- Closes the front of a robot's sealed electronics box and carries its plug connections.
- Datum: middle of the box's bottom edge, seen from the front.
- Box: a folded trough 240 mm wide outside, with 4 mm outside radius at its two lower corners. A rim lies on top from 76 mm up, and sticks out 18 mm over the front.
- Sockets: three with M10 thread and 13 mm flange, one with M16 thread and 20 mm flange, and three coaxial ones with 6.35 mm thread and 11 mm hexagon. Their plugs are screwed on by hand.
- A chassis wall stands 21 mm ahead, 34 mm high. Plugs reach up to 46 mm forward and are up to 15 mm thick.
- The joint to the box must be watertight.
- Rain and hose water nearby. 1,000 a year.

The plugs are longer than the gap to the chassis wall, so they have to pass over it. I put all seven sockets in one row 52 mm up. The thickest plug then clears the wall's top by 10 mm, and the largest flange still has 14 mm under the rim.

Along the row the centres are 26 to 34 mm apart. The three coaxial sockets, with the smallest bodies, sit closest together in the middle, and the others leave room for fingers round each plug.

The panel is flat 2 mm 5052, 240 x 76 mm, with its lower corners rounded to 4 mm to follow the folded trough, so a seam weld can run round without a gap to fill. Each hole is 0.2 mm over its thread. Outline and holes come from one laser cut, and the panel is anodised with the welded box.

CAD program (build123d, mm):

```python
"""Box front, drawn from inside the box: the outer face is at z = 0, z points into the box, y up, and x to the left as seen from the front."""

from build123d import *

BEND_R = {2: 2, 3: 4, 4: 5}  # inside radius for each thickness
SOCKET_D = 8
SOCKETS = {"M8": (10, SOCKET_D, 13, 3), "M12": (16, 12, 20, 4), "power": (20, 20, 26, 12)}  # panel thread, plug's thread, flange, its height; M12 to IEC 61076-2-101
SMA_D = 6.35
PANEL_PLAY = 0.2
BOX_T = 2
BOX_HALF = 120
BOX_H = 80
BOX_RIM_T = 4
SOCKETS_X, SOCKETS_Z = {"front edge": -90, "stop": -58, "radio": -24, "satellite": 2, "tablet": 28, "rear edge": 60, "valve": 90}, 52  # in the box's front
EDGES, ANTENNAS = ("front edge", "rear edge"), ("radio", "satellite", "tablet")


def make_box_end():
    with BuildPart() as end:
        with BuildSketch() as face:
            Rectangle(2 * BOX_HALF, BOX_H - BOX_RIM_T, align=(Align.CENTER, Align.MIN))
            fillet(face.vertices().group_by(Axis.Y)[0], BEND_R[BOX_T] + BOX_T)
        extrude(amount=BOX_T)
    return end.part


threads = {SOCKETS["M8"][0]: (*EDGES, "valve"), SOCKETS["M12"][0]: ("stop",), SMA_D: ANTENNAS}
with BuildPart() as front:
    add(make_box_end())
    for d, names in threads.items():
        with Locations(*[(SOCKETS_X[name], SOCKETS_Z) for name in names]):
            Hole((d + PANEL_PLAY) / 2)

result = front.part
```
